Two of these boards join the front and back of a bedside drawer, and the drawer slides on them. Heights are from the rail under the drawer.

1. Front and back have their inner faces 310 mm apart. Each has three sockets per end, centred at 11, 32 and 53. They are 10 deep, 9.2 wide at the mouth and 12 at the bottom, and reach 12 in from the drawer's outer face with a round end.
2. The bottom is 6 mm plywood, its underside at 7.75. It reaches 4.5 into the side.
3. Slippery tape lies below the side at 0.5, above it at 64.5, and 1 mm outside it.
4. The drawer holds 3 kg. When it is open by 240, each side's rear end presses up on the upper tape with about 16 N.
5. Things up to 40 high must lie below the side's upper edge.

That makes 400 boards a year, for rooms at 30 to 70% humidity.

This board is rail and wall in one, so it needs a straight, hard edge. It is acacia, 12 mm thick, with its grain lengthwise.

It is 63 high. Its lower edge lies on the tape, and 1 mm stays free above, so the drawer slides easily until its rear rises and bears on the upper tape. Above the bottom, almost 50 mm is left for the contents.

Each end has three tails, routed with the board upright by the same cutter as the sockets. They are 11.8 wide at the tip, 0.2 less than the sockets, and rounded inward to match. Their flare holds the front when the drawer is pulled.

The bottom's groove is 6.5 wide and 5 deep, which leaves 7 mm of wood outside it. It runs straight through the lowest tails, where the sockets hide it. Both ends are alike, so one piece serves left and right.

The model, in FreeCAD:

```python
"""Drawer side."""

import math

import FreeCAD as App
import Part
from FreeCAD import Vector

DEPTH = 390
FIT, PLAY = 0.2, 0.5  # clearance of glued joints and of loose ones
THIN_PLY = 6
DRAWER_L = 310
SIDE_T = 12
SIDE_H = 63
TAILS, TAIL_PITCH, TAIL_D, TAIL_L, TAIL_ANGLE = 3, 21, 12, 10, 8  # half-blind dovetails
BOTTOM_SEAT = 5
GLIDE_T = 0.5
SIDE_Z, BOTTOM_GROOVE = GLIDE_T + SIDE_H / 2, THIN_PLY + PLAY
TAIL_Z = SIDE_Z - (TAILS - 1) * TAIL_PITCH / 2  # the lowest tail hides the bottom's groove


def face(*points):
    """A flat face with the given corners."""
    return Part.Face(Part.makePolygon([*points, points[0]]))


def dovetails(width):
    """A row of machine-cut tails, rounded inward of x = 0, that flare from y = 0 toward -y."""
    wide = width / 2
    narrow = wide - TAIL_L * math.tan(math.radians(TAIL_ANGLE))
    x = SIDE_T / 2  # where the rounding starts
    parts = []
    for i in range(TAILS):
        z = TAIL_Z + i * TAIL_PITCH
        straight = face(
            Vector(0, -TAIL_L, z - wide),
            Vector(0, -TAIL_L, z + wide),
            Vector(0, 0, z + narrow),
            Vector(0, 0, z - narrow),
        ).extrude(Vector(x, 0, 0))
        rounded = face(
            Vector(x, -TAIL_L, z),
            Vector(x, -TAIL_L, z + wide),
            Vector(x, 0, z + narrow),
            Vector(x, 0, z),
        ).revolve(Vector(x, 0, z), Vector(0, 1, 0), 180)
        parts += [straight, rounded]
    return parts[0].multiFuse(parts[1:])


tails = dovetails(TAIL_D - FIT).translated(Vector(0, -DRAWER_L / 2, 0))
groove = Part.makeBox(
    BOTTOM_SEAT, DEPTH, BOTTOM_GROOVE, Vector(SIDE_T - BOTTOM_SEAT, -DEPTH / 2, TAIL_Z - BOTTOM_GROOVE / 2)
)
side = Part.makeBox(SIDE_T, DRAWER_L, SIDE_H, Vector(0, -DRAWER_L / 2, GLIDE_T))
side = side.multiFuse([*tails.Solids, *tails.rotated(Vector(0, 0, SIDE_Z), Vector(1, 0, 0), 180).Solids])
side = side.cut(groove).removeSplitter()

result = side
Part.show(result)
```
